The back of our servo motor needs a removable lid, 1,500 a year. Service staff take it off to reach the plugs and the position sensor.

It lies on a flat face with a cross-shaped outline: 190 over the flats, each flat 126 wide, inner corners R10, outer corners R2. In that face an O-ring of 2.5 cord, stretched to a 172 bore, sits in a groove 2 deep. The lid must keep it squeezed all round for IP65.

The face has four M5 threads, 14 deep, on a 199 circle at 57.5, 122.5, 237.5 and 302.5° from the horizontal. Plugs and sockets inside come to 1.3 below the face. Outside, nothing may stand proud to catch slings or sleeves. Expect damp air.

A flat lid is enough, because everything inside stays below the face. I laser-cut it from 5052-H32, which stands damp air well, and powder coat it. The sealing face stays flat and the outline follows the joint.

Stiffness sets the thickness. Two neighbouring screws are up to 168 apart, and between them the O-ring pushes the lid away. At 7.94 the plate holds its squeeze; a 4 mm plate would bow about eight times as far, since stiffness goes with the cube of the thickness.

The four holes are countersunk to 11.2 for M5 heads, so the outside is flush. Each countersink is about 2.9 deep and leaves 5 of plate under the head. The screws lie outside the O-ring, so their holes need no seals.

The model, in build123d:

```python
"""Rear cover."""

import math
from build123d import *

CLEAR = {3: 3.4, 4: 4.5, 5: 5.5, 6: 6.6, 8: 9.0}  # ISO 273 medium
CSK_D = 11.2
BODY_W, FLAT_W, REBATE_R, EDGE_R = 190, 126, 10, 2
COVER_T = 7.94
LOBE_R, LOBE_ANGLE = 99.5, 57.5
COVER_ANGLES = [LOBE_ANGLE, 180 - LOBE_ANGLE, 180 + LOBE_ANGLE, 360 - LOBE_ANGLE]


def polar(r, angle):
    return r * math.cos(math.radians(angle)), r * math.sin(math.radians(angle))


def turned_by(point, angle):
    c, s = polar(1, angle)
    return point[0] * c - point[1] * s, point[0] * s + point[1] * c


def on_circle(r, angles, z=0):
    return [(*polar(r, a), z) for a in angles]


def outline(corners, plane=Plane.XY):
    """A closed outline through corners (x, y) or (x, y, radius)."""
    with BuildSketch(plane) as sketch:
        Polygon(*[c[:2] for c in corners], align=None)
        for x, y, radius in [c for c in corners if len(c) > 2]:
            fillet(sketch.vertices().sort_by_distance((x, y, 0))[0], radius)
    return sketch.sketch


def body_corners(grow=0):
    """The cross of the housing: four flats and four rounded rebates."""
    w, f = BODY_W / 2 + grow, FLAT_W / 2 + grow
    quarter = [(w, f, EDGE_R + grow), (f, f, REBATE_R - grow), (f, w, EDGE_R + grow)]
    return [(*turned_by(c, 90 * k), c[2]) for k in range(4) for c in quarter]


with BuildPart() as cover:
    extrude(outline(body_corners()), COVER_T)
    with Locations(*on_circle(LOBE_R, COVER_ANGLES, COVER_T)):
        CounterSinkHole(CLEAR[5] / 2, CSK_D / 2, counter_sink_angle=90)

result = cover.part
```
